The lift motor of a pallet wrapper stands on a bent steel foot inside the mast. The mast is welded, so its depth varies. We leave a nominal gap of 1.5 mm between the foot's front flange and the mast's front wall, and measure between 1 and 2. Something has to fill it, so that the screws don't pull the wall in.

From the middle of the foot's lower edge, the flange is 88 wide to each side and 57 high. M6 screws pass through the wall into it, 50 to each side and 40 up. The filler goes in from below once the foot is in place, before the screws.

The chain pulls up on the foot with 1.8 kN at most, and the filler is only squeezed. Indoors, for the machine's life. One per machine, 400 machines a year.

The filler's thickness is its whole function, so I cut it from sheet of the right gauge: 1.5 mm as standard, with 1 and 2 mm to the same outline. The fitter measures the gap and picks one.

Stainless steel 304 needs no coating, so the piece stays as thick as the sheet, and it doesn't rust in the joint.

The plate is 130 by 57. That is as high as the flange and reaches 15 past each screw, so the wall is backed all round where the screws pull. It stays 23 inside the flange's ends. Two closed holes of 7 give the M6 screws 0.5 of play to each side and keep the shim from slipping out. Corners of 4 help it past the mast's edge from below.

CAD program (CadQuery, mm):

```python
"""Foot shim, where it sits in the machine: z is up, the middle of the foot's lower edge is at x = 0, z = 278, and the wall's inner face is at y = 67."""

import cadquery as cq

FIT_SHIM = 1.5  # room left in welded openings; it is filled with a shim of 1, 1.5 or 2, as measured
MAST_Y = (-120, 70)
MAST_T = 3
FOOT_Z = (278, 335)
FOOT_SCREW_Z = 318
FOOT_FRONT_X = 50
SIDES = (1, -1)


def front(y):
    """A workplane with x and z at that y; it faces -y."""
    return cq.Workplane("XZ", origin=(0, y, 0))


FOOT_FRONT = MAST_Y[1] - MAST_T - FIT_SHIM
FOOT_SCREWS = [(s * FOOT_FRONT_X, FOOT_SCREW_Z) for s in SIDES]

screw_holes = front(FOOT_FRONT + FIT_SHIM).pushPoints(FOOT_SCREWS).circle(7 / 2).extrude(FIT_SHIM)

shim = (
    front(FOOT_FRONT + FIT_SHIM)
    .center(0, sum(FOOT_Z) / 2)
    .rect(2 * (FOOT_FRONT_X + 15), FOOT_Z[1] - FOOT_Z[0])
    .extrude(FIT_SHIM)
    .edges("|Y")
    .fillet(4)
    .cut(screw_holes)
)

result = shim
```
